A cord enters the underside of a motor's head through a keyhole-shaped window in a 6 mm thick pad. The cord's boot goes up through the wide end and slides into the narrow one. This part then closes the wide end.

- Window: 28 x 28 mm, with its two corners away from the boot rounded to 3 mm. Take its middle as the datum.
- The boot's 26 mm square flanges lie above and below the pad, and their nearest edge is 14 mm from the datum. The boot must not slide back.
- A small accessory socket is mounted here. Its body, 13 mm across, stands above; its tail needs a 6 mm hole and grips about 2.3 mm of material.
- Fitted from below by thumb, without tools, and removable for service.
- Spray, sun and salt; 20,000 a year.

Fitting by thumb and holding without screws calls for something that yields, so the plug is moulded in TPU.

The body fills the window with 0.05 to 0.15 mm to spare on the three sides that it meets. Its corners have a radius of 6 mm: with 4.5 mm, the two away from the boot would overlap the window's 3 mm roundings by about 0.2 mm, and with 6 mm they clear them by about 0.04 mm. A bead along two sides stands out 0.6 mm above the pad and snaps over it; a 2 mm flange stops the plug from below. The flange overlaps the pad on three sides only. On the fourth, the plug ends 13.8 mm from the middle, 0.2 mm short of the boot's flanges, so it blocks the boot's way back.

The inside is hollowed from above. That leaves walls a little over 2 mm thick, which can bend as the beads pass, and makes room for the socket's body. The floor is 2.3 mm thick with a 6 mm hole, which suits the grip of the socket's tail.

The part in FreeCAD (millimetres):

```python
"""Blanking plug. It fills the wide end of the cord's window and keeps the boot from sliding out; a bead on each side snaps over the pad."""

import math
import FreeCAD as App
import Part
from FreeCAD import Vector

DRAFT = 1
BOOT_GROOVE = 6
PLUG_WINDOW = 28
HEAD_SOCKET_TAIL = 6


def tan(degrees):
    return math.tan(math.radians(degrees))


def rectangle(u0, u1, v0, v1, radius, z):
    """A wire with rounded corners at height z."""
    corners = [
        (u1 - radius, v0 + radius, 270),
        (u1 - radius, v1 - radius, 0),
        (u0 + radius, v1 - radius, 90),
        (u0 + radius, v0 + radius, 180),
    ]
    arcs = [Part.makeCircle(radius, Vector(u, v, z), Vector(0, 0, 1), a, a + 90) for u, v, a in corners]
    edges = []
    for arc, following in zip(arcs, arcs[1:] + arcs[:1]):
        edges.append(arc)
        edges.append(Part.makeLine(arc.valueAt(arc.LastParameter), following.valueAt(following.FirstParameter)))
    return Part.Wire(edges)


def drafted(u0, u1, v0, v1, radius, start, end, draft=DRAFT):
    """A rounded rectangle extruded from one height to another, narrowing by the draft as it goes."""
    by = abs(end - start) * tan(draft)
    foot = rectangle(u0, u1, v0, v1, radius, start)
    tip = rectangle(u0 + by, u1 - by, v0 + by, v1 - by, radius - by, end)
    return Part.makeLoft([foot, tip], True, True)


half = PLUG_WINDOW / 2
side = [(half + 2.5, -2), (half + 2.6, 0), (half - 0.05, 0), (half - 0.05, BOOT_GROOVE), (half + 0.6, BOOT_GROOVE + 0.1), (half - 0.6, BOOT_GROOVE + 2.5)]
points = [Vector(-half - 2, y, z) for y, z in [*side, *((-y, z) for y, z in reversed(side))]]
plug = Part.Face(Part.makePolygon(points + points[:1])).extrude(Vector(2 * half + 6, 0, 0))

flange = drafted(0.2 - half, half + 3, -half - 2.6, half + 2.6, 3, 0, -2)
body = drafted(0.2 - half, half - 0.1, -half - 1, half + 1, 6, 0, BOOT_GROOVE + 3, 0.5)  # the body's corners clear the window's roundings
plug = plug.common(flange.fuse(body).removeSplitter()).removeSplitter()

pocket = drafted(2.5 - half, half - 2.5, 2.2 - half, half - 2.2, 2, BOOT_GROOVE + 3, 0.3)
socket = Part.makeCylinder(HEAD_SOCKET_TAIL / 2, 3, Vector(0, 0, -2))
plug = plug.cut(pocket).cut(socket).removeSplitter()

result = plug
Part.show(result)
```
